- Swings one shoe of a shuffling toy robot to and fro. Two per toy, 400,000 a year; one shape should serve both sides.
- Datum: the axis of a fixed 2.0 mm steel rod on which it swings.
- 14 mm above the rod turns a crank with an eccentric 10.2 mm across and 2.2 mm throw. It must rock the link about 9 degrees each way, 76 times a minute.
- 35.6 mm below the rod it pivots in the shoe: two cheeks 3.3 mm apart and 1.9 thick, with slots 3.12 mm wide that are open at the top until the shoe is closed.
- Gearbox and crank disc leave a gap of 3.25 mm for it.
- A parallel link has its eye, 2.8 mm in radius, 11 mm behind the rod.
- A child may push the shoe forward or back with 70 N; a clutch frees the crank at 90 N mm.

The push decides the material. About the rod, 70 N at 35.6 mm needs 70 x 35.6 / 14 = 178 N at the eccentric, with the crank on dead centre, where the clutch can't slip.

I use an open fork, since the eccentric also rises and falls by 2.2 mm. The jaw is 10.5 mm wide, 0.12 to 0.15 clear on each side. Its tines are 4.3 mm wide and 3 thick, and thicken round the slot's rounded foot. The worst section lies 5 mm below the contact: 178 x 5 / 12.2 = 73 MPa. Plain nylon would yield, so the link is moulded in PA6 with 30% glass.

The eye is 9 mm across, round a 2.1 mm bore chamfered on both faces. The shank tapers from there to the ankle, as the bending does.

At the ankle, 3 mm trunnions stand out 2.2 mm on each face. They drop into the shoe's slots and need no pin. The plate is symmetrical, so it fits left and right.

CAD program (CadQuery, mm):

```python
"""Leg link."""

import cadquery as cq

PLAY = 0.15  # a side, between mouldings that slip together
PIN_CLOSE = 2.1
CRANK_Z = 58
THROW = 2.2
ECCENTRIC_D = 10.2
LINK_T = 3
LEG_EYE = 4.5
TINE_W = 4.3
FORK_HALF = ECCENTRIC_D / 2 + PLAY + TINE_W
ROD_Z = 44
ANKLE_Z = 8.4
TRUNNION_D = 3
TRUNNION_L = 2.2


def both_sides(half):
    return [*half, *((-x, y) for x, y in reversed(half) if x)]


def lead_in(d, size=0.3):
    """A pin hole through the link, with the chamfer at each mouth."""
    r, z = d / 2, LINK_T / 2
    return (
        cq.Workplane("XZ")
        .polyline([(0, -z), (r + size, -z), (r, size - z), (r, z - size), (r + size, z), (0, z)])
        .close()
        .revolve(360, (0, 0, 0), (0, 1, 0))
    )


length, reach, jaw, eye = ROD_Z - ANKLE_Z, CRANK_Z - ROD_Z, FORK_HALF - TINE_W, LEG_EYE

corners = both_sides([(eye - 0.1, -0.5), (FORK_HALF, reach - 9), (FORK_HALF, reach + THROW + 1.5)])
fork_sketch = (
    cq.Sketch()
    .polygon([*corners, corners[0]])
    .vertices(">>Y[1]")
    .fillet(3)
    .reset()
    .vertices(">Y")
    .fillet(0.8)
    .reset()
)

fork = (
    cq.Workplane("XY", origin=(0, 0, -LINK_T / 2))
    .placeSketch(fork_sketch)
    .extrude(LINK_T)
    .moveTo(0, reach - THROW - jaw - 0.3 + 10)
    .slot2D(20, 2 * jaw, 90)
    .cutBlind(LINK_T)
)

trunnions = (
    cq.Workplane("XY", origin=(0, -length, -LINK_T / 2 - TRUNNION_L))
    .circle(TRUNNION_D / 2)
    .extrude(LINK_T + 2 * TRUNNION_L)
)

result = (
    cq.Workplane("XY", origin=(0, 0, -LINK_T / 2))
    .circle(eye)
    .extrude(LINK_T)
    .moveTo(0, -length)
    .circle(2.6)
    .extrude(LINK_T)
    .polyline(both_sides([(eye - 0.1, 0), (2.5, -length)]))
    .close()
    .extrude(LINK_T)
    .union(fork)
    .cut(lead_in(PIN_CLOSE))
    .union(trunnions)
)
```
